Design the steering stem for a single driven front wheel. Zero is the underside of the fork's crown plate; heights go up from there.

The crown is 15 mm thick with a 60.4 mm hole, and the stem is welded into it. A steering gear, 20 mm thick with a 70.2 mm bore, lies on the crown and must be centred by the stem; it has its own screws. Two taper roller bearings 50x80x20 follow, with their outer back faces at heights 38 and 138. A self-locking KM9 nut, M45x1.5 and 10 mm high, sets their play from above; it needs no tab washer and no groove in the thread. An emergency stop bends the stem with 2.03 kN m at the lower bearing, and the wheel carries about 5 kN. Yearly need: 200.

The bearings fix 50 mm, so the first question is whether that is strong enough. It is: 2.03 kN m over a 50 mm round gives 165 MPa. In S355 that leaves a factor of about two, and the steel still welds readily to the crown; a harder shaft steel would need preheating.

It is turned from one bar, 151 mm long. The 60 mm foot fills the crown's hole, with a 5 mm chamfer below for the weld. Above it a 70 mm collar rests on the crown, takes the vertical load and centres the gear with 0.2 mm of play. A 60 mm shoulder at height 38 stops the lower bearing.

The corner under that bearing has a smooth radius of 0.8 mm, just where the bending is greatest. The factor of two holds for a smooth round; at a sharp corner, repeated stops could start a crack. The radius clears the bearing's own 1 mm corner. It still raises the stress at its surface about 2.4 times, from 165 to 400 MPa, so the first full stop makes a thin skin yield. After that, each stop swings the stress there by 200 MPa either way, which S355 bears well over 10,000 times: nearly three emergency stops a day for ten years.

The journal is 49.98 mm, so the upper cone can slide when the nut sets the play. It ends at 134, short of the cone's top face, so the nut always presses on the cone.

The part in CadQuery (millimetres):

```python
"""Stem."""

import cadquery as cq

STEM_BEARING = (50, 80, 20)
HEAD_Z = 458
HEAD_H = 100
STEM_SHOULDER = 60
STEM_NUT = (45, 65, 10)
CROWN_Z = 420
CROWN_T = 15
STEM_FOOT = 60
GEAR_T = 20
GEAR_BORE = 70.2
SLIP = 0.02
SEAT_R = 0.8  # under the lower bearing, whose own corner is 1 mm

STEM_TOP = HEAD_Z + HEAD_H - CROWN_Z

d, thread = STEM_BEARING[0] - SLIP, STEM_NUT[0]
stem = (
    cq.Workplane("XZ")
    .moveTo(0, 0)
    .lineTo(STEM_FOOT / 2 - 5, 0)
    .lineTo(STEM_FOOT / 2, 5)
    .lineTo(STEM_FOOT / 2, CROWN_T)
    .lineTo((GEAR_BORE - 0.2) / 2, CROWN_T)
    .lineTo((GEAR_BORE - 0.2) / 2, CROWN_T + GEAR_T - 1)
    .lineTo((GEAR_BORE - 2.2) / 2, CROWN_T + GEAR_T)
    .lineTo(STEM_SHOULDER / 2, CROWN_T + GEAR_T)
    .lineTo(STEM_SHOULDER / 2, HEAD_Z - CROWN_Z)
    .lineTo(d / 2 + SEAT_R, HEAD_Z - CROWN_Z)
    .tangentArcPoint((-SEAT_R, SEAT_R))
    .lineTo(d / 2, STEM_TOP - 4)
    .lineTo(d / 2 - 1, STEM_TOP - 3)
    # M45 x 1.5 for a KM9 lock nut
    .lineTo(thread / 2, STEM_TOP - 3)
    .lineTo(thread / 2, STEM_TOP + 12)
    .lineTo(thread / 2 - 1, STEM_TOP + 13)
    .lineTo(0, STEM_TOP + 13)
    .close()
    .revolve(360, (0, 0), (0, 1))
)

result = stem
```
